- A round lid over the screw opening in a robot arm's shoulder hub. It comes off for service.
- The hub's end face is flat and machined, with a 64 mm opening in the middle.
- Four M3 threads, 8 mm deep, lie on a 74 mm circle round the same centre.
- The flat face allows a lid of up to 95 mm.
- An O-ring of 65 mm bore and 1.5 mm cord has to seal between opening and screws.
- It gets massage oil, gel and a daily wipe, and the arm passes close to people.
- 200 a year.

Oil and wiping call for a sealed lid without sharp edges, and 200 a year calls for one without a mould. I print it in PA12 powder and paint it.

The lid is 94 mm across and 7 mm thick, with a 3.5 mm radius round its outer edge. The O-ring's groove is in the lid, so the casting's face stays plain. It is 1.15 mm deep for the 1.5 mm cord, a squeeze of 23%, and 2 mm wide, so the rubber has room to spread. It starts just outside the 64 mm opening.

The M3 heads are sunk 3.5 mm, which hides them and leaves 3.5 mm under each. The sunk holes overlap the groove when seen from above, but more than 2 mm of nylon stays between them. In the middle the underside is hollowed by 3 mm, which saves powder where nothing presses.

The part in CadQuery (millimetres):

```python
"""Shoulder hub cap."""

import cadquery as cq


class Pattern:
    """Screws of one size, evenly on a circle."""
    circle = 74
    count = 4
    first = 0


class Hub:
    """A link's end round a reducer's output, closed by a flat cap."""
    cap = 94  # the cap's diameter
    screws = Pattern()
    opening = 64
    o_ring = 65  # its bore: it lies between the opening and the screws


CAP_T = 7
hub = Hub()

groove = hub.o_ring / 2
cap = (
    cq.Workplane("XZ")
    .moveTo(0, 3)
    .lineTo(hub.opening / 2 - 5, 3)
    .lineTo(hub.opening / 2 - 2, 0)
    .lineTo(groove - 0.25, 0)
    .lineTo(groove - 0.25, 1.15)
    .lineTo(groove + 1.75, 1.15)
    .lineTo(groove + 1.75, 0)
    .lineTo(hub.cap / 2, 0)
    .lineTo(hub.cap / 2, CAP_T - 3.5)
    .tangentArcPoint((hub.cap / 2 - 3.5, CAP_T), relative=False)
    .lineTo(0, CAP_T)
    .close()
    .revolve(360, (0, 0, 0), (0, 1, 0))
    .faces(">Z")
    .workplane(origin=(0, 0, CAP_T))
    .polarArray(hub.screws.circle / 2, hub.screws.first, 360, hub.screws.count)
    .cboreHole(2 * 1.7, 2 * 3, 3.5)
)

result = cap
```
